A robotic hand's tendons are pulled by a coil spring of 2.4 mm wire, 25.6 mm in mean diameter with a pitch of 8.9 mm, and this piece fixes one tendon's cord to a chosen point on the wire. It must pass along the coils from the spring's end to its place and then stay there, hold a knotted 0.7 mm cord that pulls with up to 90 N roughly along the spring's axis, and keep clear of the next coil. In the hardest grasp one end of the spring bears 134 N, and the pitch there shrinks to 3.9 mm. Thirty are needed a year.

A knot on bare wire would creep along the coil, so the cord needs a collar that grips. I crimp a small turned sleeve. Cartridge brass is the choice, since it can be squeezed without cracking.

The sleeve has to travel round the coils first. Its bore is 2.55 mm, 0.15 mm over the wire. On a radius of 12.8 mm, a length of 3.5 mm bows by 3.5² / (8 × 12.8) = 0.12 mm and passes. At 5 mm the bow would be 0.24 mm, and the sleeve would jam.

The cord lies in a neck 1.6 mm wide and 3.5 mm in diameter, room for two turns side by side. Flanges almost 1 mm wide keep it there. The outside diameter is 4.5 mm, which leaves more than 5 mm to the next coil at the pitch of 8.9 mm. In the hardest grasp it leaves only 3.9 - 2.25 - 1.2 = 0.45 mm, and the cord stands 0.2 mm proud of the flanges, so the knot must lie on the coil's outer side. If the motor stalls, the spring can bear some 165 N. At 20 N/mm a coil, the pitch would shrink by a further 31 / 20 = 1.55 mm to 2.35 mm, where even bare coils touch. So in a stall the sleeve misses the need to keep clear, and the next coil closes onto the cord. The neck must be cut to 3.3 mm and the outside diameter grow to 4.9 mm: the flanges then stand (4.9 - 3.3) / 2 - 0.7 = 0.1 mm over the cord and take the coil, and the hardest grasp still leaves 3.9 - 2.45 - 1.2 = 0.25 mm. The cord's wear there is to be tested.

Tumbling rounds the neck's edges, so they don't cut the cord. The crimp's grip at 90 N is to be tested.

CAD program (CadQuery, mm):

```python
"""Tie sleeve. Run along the coupling spring's wire to its place, and crimped there; a tendon's leader is knotted in its neck."""

import cadquery as cq

TIE_D, TIE_L, TIE_BORE, TIE_NECK_D, TIE_NECK_W = 4.5, 3.5, 2.55, 3.5, 1.6  # the sleeve that holds a knot on its coil

neck = cq.Workplane("XY").circle(TIE_D / 2 + 1).circle(TIE_NECK_D / 2).extrude(TIE_NECK_W / 2, both=True)

sleeve = (
    cq.Workplane("XY")
    .circle(TIE_D / 2)
    .circle(TIE_BORE / 2)
    .extrude(TIE_L / 2, both=True)
    .cut(neck)
)

result = sleeve
```
